The back and both side walls of a −80 °C freezer's chamber, 1,019 mm wide, 720 mm deep and 1,300 mm high inside, are this one part, of which 3,000 are needed a year. Separate floor and ceiling panels have 20 mm radii at their back corners and 15 mm edges turned away from the room; a plastic door frame is bedded on the front, cooling tubes cross from the back wall to floor and ceiling, and rigid foam poured behind supports everything. Four shelf uprights, 90 and 630 mm from the back, bring 1,265 N each into the sides; two 32 mm sleeves pass through the back 280 mm toward the hinge side, 629 mm above and 617 mm below its centre, where a probe lead enters. Two 3.5 mm tapping screws, 23 mm to each side of that centre and 27.5 mm below it, hold the probe's guard. The walls meet melt water and 70% ethanol.

Water and ethanol call for stainless 304. Foam backs the whole wall, so 0.8 mm is enough. One folded sheet leaves no seam between back and sides.

The two back bends have a 20 mm radius to match the end panels, and it also makes the corners easy to wipe. At the front each side turns outward by 15 mm, which gives the door frame a land to seal on.

The side walls run 15 mm past floor and ceiling and lap the end panels' edges for welding. The back stops flush with them instead, because cooling tubes cross there and a lap would hold them off.

The sleeve holes are 32.2 mm, and an 8 mm hole in the middle takes a grommet for the probe's lead. Two 2.7 mm holes below it are pilots for the guard's screws. All holes are cut flat, before folding.

The part in OpenSCAD (millimetres):

```openscad
// Liner. The door frame is bedded in sealant on its front flanges; its back ends flush with ceiling and floor, where the cooling tubes cross.
// It lies on its back: the origin is the middle of the back's foam side, x points to the hinge side, y up the wall and z to the door.

$fn = 96;
eps = 0.01;

W = 1148;
ROOM_W = 1019;
ROOM_D = 720;
ROOM_H = 1300;
ROOM_Z = 616;  // the chamber's floor
ROOM_MID = ROOM_Z + ROOM_H / 2;
LINER_T = 0.8;
LINER_R = 20;
LINER_LAP = 15;
PORTS = [[-280, 1895], [-280, 649]];  // access ports of 25 bore
SLEEVE_D = 32;
PROBE_L = 55;
GUARD_W = 30;
GUARD_SCREWS = [for (s = [1, -1]) [s * (GUARD_W / 2 + 8), -PROBE_L / 2]];
PILOT_35 = 2.7;
GROMMET_D = 8;

t = LINER_T;
long = ROOM_H + 2 * LINER_LAP;

function arc(c, r, from, to, n = $fn / 4) =
    [for (i = [0:n]) let (a = from + (to - from) * i / n) c + r * [cos(a), sin(a)]];

// Holes through the back sheet
module drill(places, d, deep = 12) {
    for (p = places)
        translate([p[0], p[1], 0])
            cylinder(d = d, h = 2 * deep, center = true);
}

// Right half of the bent sheet: back, side and front flange
module half_section() {
    x = ROOM_W / 2;
    back_bend = [x - LINER_R, t + LINER_R];
    flange_bend = [x + 2 * t, ROOM_D - t];
    polygon(concat(
        [[-eps, t]],
        arc(back_bend, LINER_R, -90, 0),
        arc(flange_bend, 2 * t, 180, 90),
        [[x + LINER_LAP, ROOM_D + t], [x + LINER_LAP, ROOM_D]],
        arc(flange_bend, t, 90, 180),
        arc(back_bend, LINER_R + t, 0, -90),
        [[-eps, 0]]
    ));
}

module liner() {
    difference() {
        rotate([90, 0, 0])
            linear_extrude(height = long, center = true) {
                half_section();
                mirror([1, 0]) half_section();
            }

        // The back ends short of the flanges
        for (s = [1, -1])
            translate([-W / 2, s * (ROOM_H + 2 * t + LINER_LAP) / 2 - LINER_LAP / 2, -eps])
                cube([W, LINER_LAP, LINER_R + 8 + eps]);

        drill([for (p = PORTS) [-p[0], p[1] - ROOM_MID]], SLEEVE_D + 0.2);
        drill([[0, 0]], GROMMET_D);
        drill(GUARD_SCREWS, PILOT_35);
    }
}

liner();
```
